Design the piece that joins a gauge's pointer to its spindle. Zero is set by lifting the pointer off and pressing it on again by hand at a new angle, with about 30 N, so the grip must survive many resets. It should hold at least 10 N mm.

Heights are from the dial's face. The steel spindle has a shoulder at -0.3. Above it is a 1:50 taper, 2.02 mm at the shoulder and 4 mm long. The dial's hole is 5 mm. The pointer, 0.3 mm thick, has its underside at 4.7. A 0.8 mm disc lies directly beneath it, and the two must be fixed together for good. Both are aluminium with 3.6 mm holes. The glass is at 7.0; keep 1 mm clear of it. 10,000 a year.

A matching 1:50 taper bore grips by itself and can be seated at any angle. Pressed on with 30 N at about 1 mm radius, it holds close to 30 N mm, three times the need. The bore is 2.0 mm at its mouth, so it seats 1 mm above the spindle's shoulder and can always draw tight. It is 4 mm deep, which leaves 1 mm free above the spindle's end.

Pointer and disc are clamped between a 6.2 mm head and a staked burr. The head is 0.6 mm high and stays 1.4 mm under the glass. The 3.6 mm shank is turned longer than the 1.1 mm stack, and the surplus is upset to a 4.4 mm burr under the disc. That needs ductile C260 brass. Below the burr the hub narrows to 3.2 mm and ends 0.7 mm above the dial. A 1.2 mm hole runs on through the head.

The model, in OpenSCAD:

```openscad
// Hub. The underside of its head is z = 0; a burr is staked up under the disc.

$fn = 96;
eps = 0.01;

DISC_T = 0.8;
POINTER_T = 0.3;
HUB_HEAD_D = 6.2;
HUB_HEAD_H = 0.6;
HUB_EYE = 1.2;
HUB_D = 3.6;
HUB_L = 4.3;
HUB_PIPE_D = 3.2;
HUB_SHANK_L = 2.8;
HUB_BORE = 2;
HUB_BORE_L = 4;
HUB_STAKE_D = 4.4;
HUB_STAKE_H = 0.5;
TAPER = 1 / 50;

module bore(d, z0, z1) {
    translate([0, 0, z0 - eps])
        cylinder(d = d, h = z1 - z0 + 2 * eps);
}

staked = true;

grip = POINTER_T + DISC_T;
shank = staked ? grip + eps : HUB_SHANK_L;  // runs into the burr by eps

difference() {
    union() {
        translate([0, 0, -HUB_L])
            cylinder(d = HUB_PIPE_D, h = HUB_L + eps);
        cylinder(d = HUB_HEAD_D, h = HUB_HEAD_H);
        translate([0, 0, -shank])
            cylinder(d = HUB_D, h = shank + eps);
        if (staked)
            translate([0, 0, -grip - HUB_STAKE_H])
                cylinder(d = HUB_STAKE_D, h = HUB_STAKE_H);
    }
    // tapered bore, narrowing upward
    translate([0, 0, -HUB_L - eps])
        cylinder(d1 = HUB_BORE + TAPER * eps,
                 d2 = HUB_BORE - TAPER * HUB_BORE_L,
                 h = HUB_BORE_L + eps);
    bore(HUB_EYE, -HUB_L, HUB_HEAD_H);
}
```
